- Needed: 10,000 a year, for a 135 mm lens on M42 reflex cameras.
- Job: screws the lens to the camera, sets its distance from the film, and carries two guide keys that keep the sliding head from turning.
- Datum: the camera's seating face, z = 0, forward positive; angles clockwise seen from the camera, from a zero that puts the lens's index marks at 56.5°.
- Camera: M42 x 1 female thread; nothing beyond z = -5.5.
- Barrel: 49.6 mm recess to a shoulder at z = 1.2, then a 46.2 mm bore to z = 8.4. Three M2 countersunk screws enter radially at z = 3.8, at 60, 180 and 300°.
- Keys at 90 and 270°: feet on a face at z = 6, from 17.7 to 21.2 mm off the axis, each with two M1.6 screws 19.45 mm out and 6.7 mm either side. A screw may pull with 90 N.
- A 33 mm tube slides through the middle.
- Stray light from the bore would reach the film.

One turned piece carries the camera thread, the seating face and the barrel register, so all three can be cut true to each other. I use 6061-T6 aluminium, anodised black because the bore faces the film.

The thread ends 4.2 mm behind the seating face and a short nose ends at 4.6 mm, inside the 5.5 allowed. A relief 1.5 mm wide at the thread's root lets the flange pull flat against the camera. The flange, 49.5 mm across and 1.2 mm thick, fills the barrel's recess; a 46.16 mm spigot centres it.

The 33.7 mm bore clears the sliding tube by 0.35 mm a side. Seventeen flare grooves, 0.25 mm deep, break up grazing light. The M2 holes are blind, with 1.8 mm left above the grooves, so no light or chips come through. Four M1.6 holes, 4.2 mm deep, take the key screws. All holes are drilled to the thread's start, so that the lens comes home with its marks on top.

The part in FreeCAD (millimetres):

```python
"""Mount. 0 degrees is at +X; the mounted lens has 56.5 degrees, its index, on top."""

import FreeCAD as App
import Part
from FreeCAD import Vector

SLIP = 0.04
EDGE, SMALL_EDGE = 0.3, 0.2
M2 = 2
M1_6 = 1.6
SIDE_SCREWS = (60, 180, 300)
MOUNT_THREAD = 42
MOUNT_RELIEF_D = 40.6
MOUNT_RELIEF = 1.5
MOUNT_REAR, MOUNT_THREAD_REAR, MOUNT_NOSE_D = -4.6, -4.2, 39.6
MOUNT_BORE, FLANGE_D = 33.7, 49.5
FLANGE_T, REGISTER_D, MOUNT_FRONT, MOUNT_SCREW_Z, TAP_DEPTH = 1.2, 46.2, 6, 3.8, 3.6
KEYWAY_R = 17.5
KEY_R = KEYWAY_R + 0.2
FOOT_H = 3.5
KEY_SCREW_X = KEY_R + FOOT_H / 2
KEY_SCREW_Y = 6.7
FLARE_PITCH = 0.5
MOUNT_FLARE = (MOUNT_BORE, -3, 17)
THREAD_EDGE, BORE_EDGE = 0.7, 0.6
HOLE_DEPTH = TAP_DEPTH + 0.6


def flare(d, rear, count):
    """A row of flare grooves in a bore."""
    return [(d + k % 2 * FLARE_PITCH, rear + k * FLARE_PITCH / 2) for k in range(2 * count + 1)]


# Diameters and heights, from rear to front
outside = [
    (MOUNT_NOSE_D - 2 * SMALL_EDGE, MOUNT_REAR),
    (MOUNT_NOSE_D, MOUNT_REAR + SMALL_EDGE),
    (MOUNT_NOSE_D, MOUNT_THREAD_REAR),
    (MOUNT_THREAD - 2 * THREAD_EDGE, MOUNT_THREAD_REAR),
    (MOUNT_THREAD, MOUNT_THREAD_REAR + THREAD_EDGE),
    (MOUNT_THREAD, -MOUNT_RELIEF),
    (MOUNT_RELIEF_D, -MOUNT_RELIEF),
    (MOUNT_RELIEF_D, 0),
    (FLANGE_D, 0),
    (FLANGE_D, FLANGE_T - SMALL_EDGE),
    (FLANGE_D - 2 * SMALL_EDGE, FLANGE_T),
    (REGISTER_D - SLIP, FLANGE_T),
    (REGISTER_D - SLIP, MOUNT_FRONT - EDGE),
    (REGISTER_D - SLIP - 2 * EDGE, MOUNT_FRONT),
]
inside = [
    (MOUNT_BORE + 2 * BORE_EDGE, MOUNT_REAR),
    (MOUNT_BORE, MOUNT_REAR + BORE_EDGE),
    *flare(*MOUNT_FLARE),
    (MOUNT_BORE, MOUNT_FRONT - SMALL_EDGE),
    (MOUNT_BORE + 2 * SMALL_EDGE, MOUNT_FRONT),
]

# Turned body with the key screw holes in its front
points = [Vector(d / 2, 0, z) for d, z in outside + inside[::-1]]
profile = Part.Face(Part.makePolygon(points + points[:1]))
mount = profile.revolve(Vector(0, 0, 0), Vector(0, 0, 1), 360)
for x in (-KEY_SCREW_Y, KEY_SCREW_Y):
    for y in (-KEY_SCREW_X, KEY_SCREW_X):
        mount = mount.cut(
            Part.makeCylinder(M1_6 / 2, HOLE_DEPTH, Vector(x, y, MOUNT_FRONT - HOLE_DEPTH))
        )

# Side screw holes, radially into the register
side_hole = Part.makeCylinder(
    M2 / 2,
    HOLE_DEPTH,
    Vector(REGISTER_D / 2 - HOLE_DEPTH, 0, MOUNT_SCREW_Z),
    Vector(1, 0, 0),
)
for angle in SIDE_SCREWS:
    mount = mount.cut(side_hole.rotated(Vector(0, 0, 0), Vector(0, 0, 1), angle))

result = mount
Part.show(result)
```
